- A seat in a pressure cooker's lid. It holds a rubber safety plug, which must let go if the vent blocks.
- Heights from the lid's outer face, square to it.
- Lid: aluminium 2.28 mm thick, with a 12 mm hole.
- Plug: head 11.5 mm across, whose underside rests 2.5 mm up. From there a 6.4 mm stem goes down to 0.5 mm below the face. Under it is an 8.5 mm bead, whose upper side rises outward at 30°, like a barb; the plug ends 2.3 mm below the face.
- Working pressure is 80 kPa. The plug should leave at 120 to 240 kPa, greasy or dry, while the seat stays in the lid.
- The opening left must pass clearly more than the 3.5 mm vent.
- Fitted by hand from outside, without glue.
- 117 °C in use, up to about 140 °C in a fault.
- 200,000 a year.

Friction can't set the release, since grease would change it. The plug's barb needs a matching hook: a lip that hangs down round the throat, its underside sloped at the same 30°. Steam must bend this lip up before the bead can pass, so the rubber's stiffness sets the pressure. I estimate about 180 kPa; a blow-out test must confirm it.

The throat is 6 mm, so it grips the 6.4 mm stem, and once open it has three times the vent's area. The lip is 2.5 mm thick at the throat. Below it the bore widens to 9.6 mm, which leaves the bead room.

A groove holds the seat in the lid. Its 12.6 mm waist fills the 12 mm hole, and it nips the sheet by 0.3 mm on each face. The 15 mm barb below has a tapered foot, to start it through the hole; the 21 mm flange stays outside.

Silicone of 50 Shore A stands the heat. It is compression moulded and parted under the flange; the barb strips out.

CAD program (FreeCAD, mm):

```python
"""Plug seat."""

from math import radians, sqrt, tan
import FreeCAD as App
import Part
from FreeCAD import Vector

LID_T = 2.28  # stock sheet
SEAT_D = 21
SEAT_H = 4
SEAT_TOP_D = 13.5
PLUG_D = 11.5
SEAT_WAIST = 12.6
SEAT_BARB = 15
SEAT_FOOT = -4.5
SEAT_BORE = 9.6
SEAT_FLOOR = 2.5
SEAT_NIP = 0.3
THROAT_D = 6
THROAT_L = 2.5
BARB_ANGLE = 30
BARB_R = 0.25

bore, waist, barb, recess, under = SEAT_BORE / 2, SEAT_WAIST / 2, SEAT_BARB / 2, PLUG_D / 2 + 0.5, SEAT_NIP - LID_T
throat, lip = THROAT_D / 2, SEAT_FLOOR - THROAT_L
root = lip + (bore - throat) * tan(radians(BARB_ANGLE))

# crown arc, bulging up and outwards
top = Vector(SEAT_TOP_D / 2, 0, SEAT_H)
rim = Vector(SEAT_D / 2, 0, SEAT_NIP)
chord = rim - top
crown_r = 2 * SEAT_H
sag = crown_r - sqrt(crown_r**2 - (chord.Length / 2) ** 2)
outward = Vector(-chord.z, 0, chord.x).normalize()
crown = Part.Arc(top, (top + rim) * 0.5 + outward * sag, rim).toShape()

outline = Part.makePolygon([
    rim,
    Vector(SEAT_D / 2, 0, -SEAT_NIP),
    Vector(waist, 0, -SEAT_NIP),
    Vector(waist, 0, under),
    Vector(barb, 0, under),
    Vector(barb, 0, under - 1),
    Vector(bore + 1, 0, SEAT_FOOT),
    Vector(bore, 0, SEAT_FOOT),
    Vector(bore, 0, root),
    Vector(throat, 0, lip),
    Vector(throat, 0, SEAT_FLOOR),
    Vector(recess, 0, SEAT_FLOOR),
    Vector(recess, 0, SEAT_H),
    top,
])

profile = Part.Face(Part.Wire([crown] + outline.Edges))
seat = profile.revolve(Vector(0, 0, 0), Vector(0, 0, 1), 360)

# the throat is the smallest radius; its lower rim is the lip
throat_rims = [
    e for e in seat.Edges
    if isinstance(e.Curve, Part.Circle) and abs(e.Curve.Radius - throat) < 1e-6
]
lip_edge = min(throat_rims, key=lambda e: e.BoundBox.ZMin)
seat = seat.makeFillet(BARB_R, [lip_edge])

result = seat
Part.show(result)
```
